720 a year: the end piece of a delta robot's forearm, which holds one axis of a cardan cross. Datum: the cross's centre and the rod's axis.

- Rod: carbon tube, 16 × 14, bonded on and cut to suit.
- Cross: this axis runs square to the rod, in two bearings, 9 outside with 10.3 flanges. The faces for flanges and shims are 12 apart.
- Each bearing is closed from the end by a cap, 15.5 × 3.5, with two M1.6 screws 12.3 apart.
- The cross's other axis is held by two legs of the next piece. Their inner faces are 11 from the centre; each is 3.5 thick and 15.5 wide, with a cap on it.
- The rod must swing 46° toward either leg without touching, and turn in a window that ends 12.5 from the centre.
- Load: 200 N a bearing. Acceleration 10 g, so keep it light.

The hard part is 46° of swing between legs only 22 apart. The fork is therefore cut to a waist, 6 wide, 12.5 behind the pivot, and the leg with its cap nests there at full swing. The throat, 12 wide and 16.5 deep, gives room from the other side.

It starts as a turned 7075 piece: a barrel of 22.6, which stays within the window's 12.5, a collar as thick as the tube, and a spigot 24 long. A 13.96 land centres the tube; the rest is 13.6, for a 0.2 glue gap. The spigot is bored 11 to save mass. Flanks and throat are then milled. The seats are reamed 9.02 as one hole, and facing the tip halves them, so both lie in line.

Two bearings at 200 N pull with 400 N. At the waist the prongs have about 57 mm² together, so the stress is 7 MPa. The glue carries about 0.5 MPa.

CAD program (CadQuery, mm):

```python
"""Fork. The pivot is the origin, the swing axis y; the spigot is bonded in the tube along z."""

import math

import cadquery as cq

PITCH = {1.6: 0.35, 3: 0.5, 4: 0.7, 5: 0.8, 6: 1, 7: 0.5, 8: 1.25, 10: 1.5, 30: 1.5}
RUN_OUT = 2.5  # pitches drilled beyond a blind thread
LEAD = 0.5  # lead-in chamfer
SLIP = 0.04
PIVOT_BOND = 0.02
GLUE_GAP = 0.2  # a side, in the carbon tubes; a land at each spigot's root centres the tube
ROD_D = 16
ROD_WALL = 1
PIVOT_BEARING = (4, 9, 4)
PIVOT_SEAT_D = PIVOT_BEARING[1] + PIVOT_BOND
LEG_W = 15.5
LEG_T = 3.5
CAP_SCREWS = 12.3
CAP_THREAD = 3.8
THROAT_W, THROAT_L, FORK_R, FORK_L, FORK_BELLY, FORK_COLLAR = 12, 16.5, 11.3, 20, 6, 2
FORK_BELLY_R = 16
FORK_WAIST, FORK_SCOOP_R, FORK_SCOOP_AT = 6, 7, 12.5  # at full swing a leg and its cap nest in waist and throat
FORK_SPIGOT_D, FORK_SPIGOT_L, FORK_BORE = ROD_D - 2 * (ROD_WALL + GLUE_GAP), 24, 11
FORK_LAND_D, FORK_LAND_L = ROD_D - 2 * ROD_WALL - SLIP, 4
SWING_SEAT = THROAT_W / 2 + LEG_T / 2


def tap(body, points, size, depth):
    """Blind threaded holes, up from the face at z = 0."""
    thread = cq.Workplane("XY").pushPoints(points).circle(size / 2).extrude(depth)
    drill = (
        cq.Workplane("XY")
        .pushPoints(points)
        .circle((size - PITCH[size]) / 2)
        .extrude(depth + RUN_OUT * PITCH[size])
    )
    return body.cut(thread).cut(drill)


CAP_HOLES = (-CAP_SCREWS / 2, CAP_SCREWS / 2)


def fork_section():
    """The half section of the turned piece."""
    end, land, flank = FORK_L + FORK_SPIGOT_L, FORK_L + FORK_LAND_L, FORK_L - FORK_COLLAR
    shoulder = (FORK_BELLY + flank) / 2 - 1
    slope = math.atan2(FORK_R - ROD_D / 2, flank - shoulder)
    tangent = FORK_BELLY_R * math.tan(slope / 2)
    return (
        cq.Workplane("XZ")
        .moveTo(0, 0)
        .lineTo(FORK_R, 0)
        .lineTo(FORK_R, shoulder - tangent)
        .tangentArcPoint(
            (FORK_R - tangent * math.sin(slope), shoulder + tangent * math.cos(slope)), relative=False
        )
        .lineTo(ROD_D / 2, flank)
        .lineTo(ROD_D / 2, FORK_L)
        .lineTo(FORK_LAND_D / 2, FORK_L)
        .lineTo(FORK_LAND_D / 2, land)
        .lineTo(FORK_SPIGOT_D / 2, land + 1)
        .lineTo(FORK_SPIGOT_D / 2, end - LEAD)
        .lineTo(FORK_SPIGOT_D / 2 - LEAD, end)
        .lineTo(FORK_BORE / 2, end)
        .lineTo(FORK_BORE / 2, FORK_L + 2)
        .lineTo(0, FORK_L + 2)
        .close()
    )


def fork_flank(side):
    """What is milled off one side: the flat of the prongs and the waist that clears the legs."""
    flat = (
        cq.Workplane("XZ")
        .center(side * (LEG_W / 2 + FORK_SCOOP_R), (FORK_SCOOP_AT - 1) / 2)
        .rect(2 * FORK_SCOOP_R, FORK_SCOOP_AT + 1)
        .extrude(2 * FORK_R, both=True)
    )
    waist = (
        cq.Workplane("XZ")
        .center(side * (FORK_WAIST / 2 + FORK_SCOOP_R), FORK_SCOOP_AT)
        .circle(FORK_SCOOP_R)
        .extrude(2 * FORK_R, both=True)
    )
    return flat.union(waist)


fork = fork_section().revolve(360, (0, 0, 0), (0, 1, 0))
throat = cq.Workplane("YZ").slot2D(2 * THROAT_L, THROAT_W, 90).extrude(FORK_R, both=True)
fork = fork.cut(throat)
for side in (-1, 1):
    fork = fork.cut(fork_flank(side))

# The seat of the pivot bearings, right through
fork = fork.cut(cq.Workplane("XZ").circle(PIVOT_SEAT_D / 2).extrude(2 * FORK_R, both=True))
fork = tap(fork, [(x, s * SWING_SEAT) for x in CAP_HOLES for s in (-1, 1)], 1.6, CAP_THREAD)

result = fork
```
